Inside a small desk robot, an LED display needs a hard seat between itself and its circuit board. Origin: the case's axis, on the plane of a shoulder inside the walls; x right and y up from the front, in mm.

- Walls: a seat 38.2 square in front of the shoulder, 37 square behind it.
- Display: 37.7 square, nominally 8 thick, varying a little from one to the next. Its front must lie 12.5 before the origin. Two rows of eight pins, 2.54 apart, at y ±13.97.
- Board, behind the shoulder: sockets 20.32 x 2.54 x 4.2 high on those rows. Chips between them want the widest open field.
- Board fixings: 2 mm tapping screws at (15, 15) and (−15, −15), reaching 4.2 past the board; 2 mm dowels at (±15, −8.5).
- Load: 50 N rearward on the display.
- Humidity 40 to 60 %. Ten a year.

The display's front position sets the thickness: 12.5 − 8 = 4.5 mm. As displays vary, the piece is routed from 6 mm stock and faced to suit the one measured. Birch plywood holds its size in both directions and takes screws.

The outline is 38 mm square, with 0.1 mm a side for glue. It overlaps the shoulder by 0.5 mm all round, about 74 mm², so 50 N gives 0.7 MPa.

A cross-shaped window passes the sockets and clears the chips. Its upright bar is 24 x 33 mm. The level bar is 33 mm wide and runs from y −5.5 to 12, off centre because the dowels sit below it. That leaves 2.05 mm of wood between each dowel hole and the window.

Dowel holes are 1.9 mm for a tight press. Screw pilots are 1.4 mm, and the screw tips stop 0.3 mm short of the front face.

The model, in build123d:

```python
"""Frame. The walls are glued round it, their shoulders against its rear; sockets and chips lie in its window."""

from build123d import *

FIT = 0.2  # play of what is glued into the case
FRAME_T = 4.5  # faced down from 6 until the measured display's front lies 12.5 before the shoulder
FRAME_R = 1
WINDOW_L, WINDOW_W, WINDOW_R = 33, 24, 2  # the upright bar of the cross-shaped window
WINDOW_LOW = -5.5  # lower edge of its level bar
DOWEL_SEAT_D = 1.9
DOWEL_UP = -8.5  # both lie below the middle, so that the board goes on one way round only
SEAT = 38.2  # takes the largest display, 0.25 over its size
SCREW_AT = 15  # of the main board's screws and dowels, from the middle
PILOT_D = 1.4
MAIN_SCREWS = [(SCREW_AT, SCREW_AT), (-SCREW_AT, -SCREW_AT)]
DOWELS = [(-SCREW_AT, DOWEL_UP), (SCREW_AT, DOWEL_UP)]

with BuildPart() as frame:
    with BuildSketch():
        RectangleRounded(SEAT - FIT, SEAT - FIT, FRAME_R)
    extrude(amount=FRAME_T)
    with BuildSketch() as window:
        Rectangle(WINDOW_W, WINDOW_L)
        with Locations((0, WINDOW_LOW)):
            Rectangle(WINDOW_L, WINDOW_W / 2 - WINDOW_LOW, align=(Align.CENTER, Align.MIN))
        fillet(window.vertices(), WINDOW_R)
    extrude(amount=FRAME_T, mode=Mode.SUBTRACT)
    with Locations(*MAIN_SCREWS):
        Hole(PILOT_D / 2)
    with Locations(*DOWELS):
        Hole(DOWEL_SEAT_D / 2)

result = frame.part
```
